This is the main member of a robot arm that lifts small game pieces; one is needed a year. Measure along the arm from its pivot axis. The beam's centreline runs 38 mm above that axis.
- Two side plates from the pivot, 47.6 mm apart inside, bolt to it with M4 at 20 and 52 mm, 16 mm above and below the centreline.
- Two wrist plates bolt to the same faces at 220 and 236 mm, also 16 mm above and below.
- A cover is screwed on top at 140 and 212 mm, 8 mm to either side of the middle.
- Folded down, it rests on two pads 22.5 mm either side of the middle.
- Two servo leads with their plugs run along it, protected, and must be reachable.
- The motor can put 19 N m into it at stall. Keep it light.

Side plates on both flanks, a cover on top and leads inside suggest a channel with its open side down. I saw 232 mm of 47.6 mm square 6063 channel, from 12 to 244 mm, and drill it from three sides. Its width fits the plates directly, and its lower edges land on the rest pads.

All the bolts fall on one 8 mm grid of M4 holes, so the same pattern goes into the web and both flanges. A 14 mm hole every 24 mm, nine in each face, saves weight and gives access to the plugs.

The 19 N m bends it very little. Through a row of holes the section keeps about 50,000 mm4, and its lower edge lies some 30 mm from the neutral axis, so the stress is 19,000 x 30 / 50,000 = 11 MPa. The 2.5 mm wall is therefore set by the stock and the bolts, not by strength.

CAD program (CadQuery, mm):

```python
"""Arm beam, drawn upside down: on the robot the web is on top. x is measured from the pivot axis; y = z = 0 is the beam's centreline."""

import cadquery as cq

M4_CLEAR = 4.3
CHANNEL = 47.625
WALL = 2.5
HALF = CHANNEL / 2
INSIDE = HALF - WALL
CELL, GRID, BIG_HOLE = 24, 8, 14
RAIL_LENGTH = 360
BEAM_START = 12
BEAM_LENGTH = 232
BEAM_END = BEAM_START + BEAM_LENGTH


def square(across):
    return [(x * across / 2, y * across / 2) for x in (-1, 1) for y in (-1, 1)]


def pattern(start, end, first):
    """The channel's holes (along, across, diameter), with a large one at first and at every cell from there."""
    cells = [first + CELL * k for k in range(-RAIL_LENGTH // CELL, RAIL_LENGTH // CELL)]
    small = [(CELL // 2, 0), *square(2 * GRID), *((x, y) for x in (-GRID, 0, GRID) for y in (-2 * GRID, 2 * GRID))]
    return ([(c, 0, BIG_HOLE) for c in cells if start + CELL / 2 <= c <= end - CELL / 2]
            + [(c + x, y, M4_CLEAR) for c in cells for x, y in small if start + GRID / 2 < c + x < end - GRID / 2])


def channel(start, end, holes):
    """Along x, the web underneath."""
    profile = cq.Workplane("YZ", origin=(start, 0, 0))
    part = profile.rect(CHANNEL, CHANNEL).extrude(end - start)
    part = part.cut(profile.center(0, WALL).rect(2 * INSIDE, CHANNEL).extrude(end - start))
    for d in sorted({h[2] for h in holes}):
        spots = [h[:2] for h in holes if h[2] == d]
        flange = cq.Workplane("XZ", origin=(0, -HALF, 0)).pushPoints(spots).circle(d / 2).extrude(-CHANNEL)
        web = cq.Workplane("XY", origin=(0, 0, -INSIDE)).pushPoints(spots).circle(d / 2).extrude(-WALL)
        part = part.cut(flange).cut(web)
    return part


result = channel(BEAM_START, BEAM_END, pattern(BEAM_START, BEAM_END, BEAM_START))
```
